A boarded end wall of a small outdoor animal house needs a member across its top. Heights are measured down from the post tops, lengths from the front post's inner edge.

- Joins two posts 395 mm apart, each 30 mm wide along the wall and 20 mm thick. Their mortises are 7.7 mm wide, 15.5 mm deep and open at the top.
- One 3.5 x 50 mm screw comes through each post, 10 mm down.
- Holds the top edge of 7 mm wall boards, which ends 25 mm down. The boards must be free to swell upward by 8 mm.
- A roof batten is screwed to the inner face at 37.5 and 357.5 mm, 8.6 mm down; its 3.5 mm screws reach 12 mm in.
- The roof's underside meets the outer face level with the post tops and rises inward at 15°.
- Carries half of a 4 kg roof, about 20 N.
- Rain and frost; 10,000 a year.

The load is small; the joints set the section. I use planed spruce, 30 x 20 mm, crosscut, tenoned, grooved and painted.

The groove below is 14 mm deep and 7.7 mm wide. The boards enter it by 5 mm, which leaves 9 mm for the 8 mm of swelling. It runs out through the 7.5 mm tenons and leaves them 16 mm high, flush with the top edge for the open mortises.

The end screws lie 20 mm above the underside, clear of the groove. They pass through 4 mm holes in the tenons and bite in 2.3 mm pilots in the full section, so each screw pulls its shoulder tight against the post. The two batten pilots are 12.7 mm deep and stay inside the 20 mm thickness.

The model, in CadQuery:

```python
"""Eave rail. Heights run up from its underside, z = 0, which lies 30 mm below the post tops; the inner face is on +y."""

from math import radians, tan
import cadquery as cq

POST_W = 30
POST_T = 20
RAIL_W = 30
EASE = 1
TENON = 15
TENON_T = 7.5
SLOT = TENON_T + 0.2  # mortises and grooves: a glued fit on a tenon, and 0.7 of play on a wall board
EAVE_HEAD = 14
CLEAR = 4
PILOT = 2.3
ROOF_L = 30
RAIL_L = 50
TIP, DRILL_POINT = 0.7, 118  # pilot holes go so far past the screw's tip
BAY = 700
DEPTH = 455
HOUSE_H = 800
SLOPE = 15
TAN = tan(radians(SLOPE))
CROSS = DEPTH - 2 * POST_W
EAVE_Z = HOUSE_H - RAIL_W
EAVE_SCREW = 20  # above a cross rail's underside
HOUSE_PEAK = HOUSE_H + (BAY / 2 + POST_T) * TAN
BATTEN_W = 18
BATTEN_SCREWS, BATTEN_DROP = (-160, 160), 14  # through the batten into this rail
HOUSE_REACH = BAY / 2

# A member with a tenon beyond each shoulder, x = 0 and x = CROSS
tenons = cq.Workplane("XY", origin=(-TENON, 0, 0)).box(
    CROSS + 2 * TENON, TENON_T, RAIL_W, centered=(False, True, False)
)
rail = (
    cq.Workplane("XY")
    .box(CROSS, POST_T, RAIL_W, centered=(False, True, False))
    .edges("|X")
    .fillet(EASE)
    .union(tenons)
)

# A routed groove along the underside, through both ends
groove = cq.Workplane("XY", origin=(CROSS / 2, 0, 0)).slot2D(CROSS + 2 * TENON + SLOT, SLOT).extrude(EAVE_HEAD)
rail = rail.cut(groove)

# Pilot holes for the batten's screws
batten_z = HOUSE_PEAK - HOUSE_REACH * TAN - EAVE_Z - BATTEN_DROP
rail = (
    rail.copyWorkplane(cq.Workplane("ZX", origin=(CROSS / 2, POST_T / 2, batten_z)))
    .pushPoints([(0, x) for x in BATTEN_SCREWS])
    .hole(PILOT, ROOF_L - BATTEN_W + TIP)
)

# Its screws pass clear through the tenons and bite in the full section behind them.
for plane, shoulder, end in (("ZY", 0, -TENON), ("YZ", CROSS, CROSS + TENON)):
    rail = (
        rail.copyWorkplane(cq.Workplane(plane, origin=(end, 0, EAVE_SCREW)))
        .hole(CLEAR, TENON)
        .copyWorkplane(cq.Workplane(plane, origin=(shoulder, 0, EAVE_SCREW)))
        .cskHole(PILOT, CLEAR, DRILL_POINT, RAIL_L - POST_W + TIP)
    )

result = rail
```
